- Runs up and down the post of a small stand and carries a plate with wheels, on which the far end of a long rod rests.
- Datum: the post's front face, its centre plane, and the axis of the clamping knob.
- Post: 30 mm wide, 4 mm thick, with an upright slot 4.4 mm wide. The slot's end centres are 9 and 69 mm above the stand's base.
- Knob: M4, from behind through the slot, reaching 5.5 mm past the front face. Its collar must bear on the post's back.
- Wheel plate: 4 mm thick, with 3.4 mm holes 9 mm either side of centre and 6 mm below the knob's axis, for M3 x 8 screws from the front. It has a 5 mm hole at the knob's axis.
- Load: 5 N down, 23 mm ahead of the post. The wheels should stay level.
- 4,000 a year.

One knob alone would let the wheels swing round its axis. So the slider is a channel that wraps the post's edges, with 0.25 mm of play on each side. Over 18 mm of height that allows 1.6 degrees of tilt before it is clamped.

A channel is one profile all the way up, so it is extruded in 6063, sawn to 18 mm, drilled and tapped, and anodised black.

The web is 4 mm thick. That suits the M4 knob, which uses the full web, with its tip in the plate's 5 mm hole. M3 x 8 screws would pass 4 mm of wheel plate and end level with the post's face, which leaves no room for their length tolerance of 0.29 mm. Tips that stand so far proud score the post and, with the web's upper edge 12 mm above them, tip the clamped wheels by 1.4 degrees. So the wheel plate's designer is asked for M3 x 6 screws in their place: those end 2 mm short of the post and still have four turns of thread in the web, where the load pulls on each with only 8 N. The lips reach back only 2.5 mm along the 4 mm post, so the knob's collar always clamps the post and never the lips.

The knob's thread sits 12 mm above the lower edge, and the slider lands on the base before the knob meets the slot's end.

The model, in FreeCAD:

```python
"""Slider. The post's front face lies at x = 180.5 and faces -x, its centre plane at y = 0, and the knob's axis at z = 21."""

import FreeCAD as App
import Part
from FreeCAD import Vector

STAND_T = 4
POST_X = 180.5
POST_HALF = 15
YOKE_X = 172.5
YOKE_T = 4
YOKE_LOW = 9
SLIDER_H, SLIDER_LIP, STAND_KNOB_Z = 18, 2.5, 21
YOKE_SCREWS = [(s * 9, 15) for s in (-1, 1)]

back_x = YOKE_X + YOKE_T
depth = POST_X + SLIDER_LIP - back_x
half_width = POST_HALF + SLIDER_LIP
slot_width = 2 * POST_HALF + 0.5


def hole(radius, y, z):
    return Part.makeCylinder(radius, depth + 2, Vector(back_x - 1, y, z), Vector(1, 0, 0))


slider = Part.makeBox(depth, 2 * half_width, SLIDER_H, Vector(back_x, -half_width, YOKE_LOW))
upright_edges = [e for e in slider.Edges if e.BoundBox.ZLength > SLIDER_H / 2]
slider = slider.makeFillet(0.5, upright_edges)

slot = Part.makeBox(STAND_T, slot_width, SLIDER_H + 2, Vector(POST_X, -slot_width / 2, YOKE_LOW - 1))
slider = slider.cut(slot)

slider = slider.cut(hole(2, 0, STAND_KNOB_Z))
for y, z in YOKE_SCREWS:  # for M3 x 6; the tips of M3 x 8 could meet the post
    slider = slider.cut(hole(1.5, y, z))

result = slider
Part.show(result)
```
